Four of these on each hand control, 80,000 a year, let a player set speeds by feel and read the setting at a glance. Each turns 300° on a potentiometer against 10 mN m; from the panel's face, its split 6 mm shaft with 18 splines ends 13.3 mm up and is splined from 4.3 mm, the 7 mm threaded bush ends at 3.3 mm, and a nut 10 mm across flats is 2 mm high. The shafts stand 24 mm apart, and dial marks start 9.3 mm from each shaft's axis and must stay visible.

The marks limit the radius to 9.3 mm, so the knob is 17 mm across at its foot and tapers to 14.5 mm at the top, 16 mm higher. That leaves 7 mm between neighbours. At about 8 mm radius, 10 mN m is only 1.2 N at the fingers, and ten shallow flutes give enough hold. A groove in the top, 0.8 mm wide, is the pointer.

It is moulded in ABS, hollow from below. The hollow is 13.4 mm wide at its mouth and clears the nut's 11.5 mm corners, and the inner boss starts 4 mm up, above the threaded bush.

The boss has a splined bore that is 0.08 mm tight over a 2.8 mm land near the shaft's end. Below the land it opens with draft, so the knob starts easily and is pushed on without a screw.

CAD program (CadQuery, mm):

```python
"""Knob. Its foot is at z = 0, 0.8 mm above the panel's face: KNOB_GAP counts from the case's rim, which stands 0.3 mm above that face."""

import math
import cadquery as cq

RIB = 2.0
FINE_DRAFT = 0.6
LAND, GRIP = 2.8, 0.08  # the straight part of a moulded press seat, and its interference
REMOTE_H = 34
REMOTE_WALL = 2
KNOB_D = 17
KNOB_TOP_D = 14.5
KNOB_H = 16
KNOB_GAP = 0.5
POT_SHAFT_D = 6
POT_SHAFT_L = 15
SPLINES, SPLINE_DEPTH = 18, 0.3  # the potentiometers' split 6 mm shaft, T18


def polar(radius, angle):
    return radius * math.cos(math.radians(angle)), radius * math.sin(math.radians(angle))


def lean(height, angle):
    """What a drafted wall gives way over a height."""
    return height * math.tan(math.radians(angle))


POT_Z = REMOTE_H - REMOTE_WALL


def peg(d, z0, z1, angle):
    """A boss or a core pin: d across at z0, drafted toward z1."""
    height = z1 - z0
    return cq.Workplane(obj=cq.Solid.makeCone(d / 2, d / 2 - lean(height, angle), height, cq.Vector(0, 0, z0)))


def spline(d, growth=0):
    """The splined outline, with its flanks moved outward by growth."""
    points = [polar(d / 2 - SPLINE_DEPTH * (k % 2), 180 * k / SPLINES) for k in range(2 * SPLINES)]
    (x0, y0), (x1, y1) = points[:2]
    flank = (x0 * y1 - x1 * y0) / math.dist(points[0], points[1])  # from the axis to each flank's line
    scale = 1 + growth / flank
    return [(x * scale, y * scale) for x, y in points]


def seat(d, floor, mouth):
    """A press seat: straight for a land at its floor, and opening with draft from there."""
    land = floor - LAND
    straight = cq.Workplane("XY", origin=(0, 0, land)).polyline(spline(d)).close().extrude(LAND)
    opening = (
        cq.Workplane("XY", origin=(0, 0, mouth))
        .polyline(spline(d, lean(land - mouth, FINE_DRAFT))).close()
        .workplane(offset=land - mouth)
        .polyline(spline(d)).close()
        .loft(ruled=True)
    )
    return straight.union(opening)


def knob_skin():
    skin = cq.Workplane(obj=cq.Solid.makeCone(KNOB_D / 2, KNOB_TOP_D / 2, KNOB_H))
    skin = skin.faces(">Z").edges().chamfer(0.4)
    flute = (
        cq.Workplane(cq.Plane(
            origin=(KNOB_D / 2 + 4.4, 0, 2.5),
            xDir=(0, 1, 0),
            normal=(-(KNOB_D - KNOB_TOP_D) / 2, 0, KNOB_H),
        ))
        .circle(5)
        .extrude(KNOB_H)
    )
    for k in range(10):
        skin = skin.cut(flute.rotate((0, 0, 0), (0, 0, 1), 18 + 36 * k))
    pointer = cq.Workplane("XY", origin=(0, KNOB_TOP_D / 4, KNOB_H - 0.4)).rect(0.8, 4.4).extrude(0.4)
    return skin.cut(pointer)


def make_knob():
    shaft_top = POT_Z + POT_SHAFT_L - REMOTE_H - KNOB_GAP
    return (
        knob_skin()
        .cut(peg(KNOB_D - 3.6, 0, KNOB_H - RIB, 4))
        .union(peg(POT_SHAFT_D + 2.4, 4, KNOB_H - RIB, -FINE_DRAFT))
        .cut(seat(POT_SHAFT_D - GRIP, shaft_top, 4))
    )


result = make_knob()
```
